The outer door of an incubator needs a raised inner part that carries extra insulation into the recess in front of the glass. It also clamps the door's rubber seal. Sizes are from the door's centre and its flat inner face.

- Recess: 516 x 428 mm. Parts of the glass door come to within 27 mm of the outer door's face beyond 238 mm from its middle, and to within 30 mm nearer in. The latter are at its hinges only, more than 213 mm to the side and 173 mm above and below the middle; all else nearer in is at least 39 mm away, and the pane itself 46 mm.
- Seal: its foot has an opening of 454 x 366 mm, and spacers set the clamped thickness to 1.5 mm.
- Tapped holes in the door for 3.5 mm screws: 212 mm left, 0 and 212 right, each 194 above and below; also 238 left and right at mid-height.
- A separate flat plate, 1 mm thick and 422 x 334 mm, closes the front with eight 3.5 mm tapping screws, 200 mm to each side at heights of ±124 and ±156.

Heat should not run easily from that plate to the door. The surface is wiped with ethanol. Yearly quantity: 3,000.

A shallow folded pan does both jobs. Its box is 452 x 364 mm, 1 mm inside the seal's opening all round, and a 22 mm flange turned outward presses on the seal's foot through eight screws.

The walls are 25.5 mm deep. On the 1.5 mm seal the front lies 27 mm from the door, 3 mm short of the hinge parts that it faces. The closing plate and its screw heads reach about 31 mm, but they lie clear of those parts and face only the pane, 46 mm from the door. In the recess there are 32 mm free on every side.

The front has a 360 x 272 mm opening, which leaves a frame 46 mm wide. Heat from the closing plate must then cross a screwed lap joint before it reaches the walls. The joint slows it little, as metal lies on metal; the walls do more, for they are only 1 mm thick and stainless steel conducts poorly.

It is stainless 304, cut and folded; 3,000 a year don't pay for a drawing die. In 1 mm sheet the eight plate screws would hardly find a thread, so their holes are plunged to form collars.

The model, in CadQuery:

```python
"""Door plug.

The origin is on the door's outer face, 31 mm in front of its inner face, and 284 mm below its centre.
Y points into the recess and Z up.
"""

import cadquery as cq

SKIN = 1
MID = 284
CLEAR, PILOT, COLLAR = 4, 2.7, 1  # holes for tapping screws 3.5, and the collar of a plunged one
DOOR_T = 31
PLUG_W, PLUG_H, PLUG_Y, PLUG_LIP, SEAL_FOOT = 452, 364, 58, 22, 1.5
X, Y, Z = cq.Vector(1, 0, 0), cq.Vector(0, 1, 0), cq.Vector(0, 0, 1)
BOTH = (-1, 1)

DEPTH = PLUG_Y - DOOR_T - SEAL_FOOT
BEND = 2 * SKIN  # outside radius of a fold

# x and z from the middle of the plug
PLUG_SCREWS = [(x, s * (PLUG_H / 2 + 12)) for s in BOTH for x in (-212, 0, 212)]
PLUG_SCREWS += [(s * (PLUG_W / 2 + 12), 0) for s in BOTH]
PLATE_SCREWS = [(s * 200, k * z) for s in BOTH for k in BOTH for z in (124, 156)]


def flange(out, wall, span):
    """A folded wall with its lip turned outward; its outer face is at wall, and it reaches span to both sides."""
    side = cq.Workplane(cq.Plane(origin=(0, PLUG_Y, MID), xDir=out, normal=out.cross(Y)))
    strip = (
        side.moveTo(wall - BEND - SKIN, 0)
        .lineTo(wall - BEND, 0)
        .tangentArcPoint((BEND, -BEND))
        .lineTo(wall, BEND - DEPTH)
        .tangentArcPoint((SKIN, -SKIN))
        .lineTo(wall + PLUG_LIP, SKIN - DEPTH)
        .lineTo(wall + PLUG_LIP, -DEPTH)
        .lineTo(wall + SKIN, -DEPTH)
        .tangentArcPoint((-BEND, BEND))
        .lineTo(wall - SKIN, -BEND)
        .tangentArcPoint((-SKIN, SKIN))
        .lineTo(wall - BEND - SKIN, -SKIN)
        .close()
        .extrude(span, both=True)
    )
    # the wall runs on to close the corners
    closer = (
        side.center(wall - SKIN / 2, -DEPTH / 2)
        .rect(SKIN, DEPTH - 2 * BEND)
        .extrude(span + 0.8 * SKIN, both=True)
    )
    return strip.union(closer)


plug = cq.Workplane(origin=(0, PLUG_Y - SKIN / 2, MID)).box(PLUG_W - 2 * BEND, SKIN, PLUG_H - 2 * BEND)
for s in BOTH:
    plug = plug.union(flange(X * s, PLUG_W / 2, PLUG_H / 2 - BEND))
    plug = plug.union(flange(Z * s, PLUG_H / 2, PLUG_W / 2 - BEND))

# the opening that the closing plate laps over
plug = plug.cut(cq.Workplane(origin=(0, PLUG_Y, MID)).box(360, 4 * SKIN, 272))

plug = plug.cut(
    cq.Workplane("XZ", origin=(0, DOOR_T + SEAL_FOOT + SKIN, MID))
    .pushPoints(PLUG_SCREWS)
    .circle(CLEAR / 2)
    .extrude(2 * SKIN, both=True)
)

# Tapping holes in the 1 mm sheet; each has a collar on the far side
plug = plug.union(
    cq.Workplane("XZ", origin=(0, PLUG_Y - SKIN, MID))
    .pushPoints(PLATE_SCREWS)
    .circle((PILOT + SKIN) / 2)
    .extrude(COLLAR)
)
plug = plug.cut(
    cq.Workplane("XZ", origin=(0, PLUG_Y, MID))
    .pushPoints(PLATE_SCREWS)
    .circle(PILOT / 2)
    .extrude(2 * (SKIN + COLLAR), both=True)
)

result = plug
```
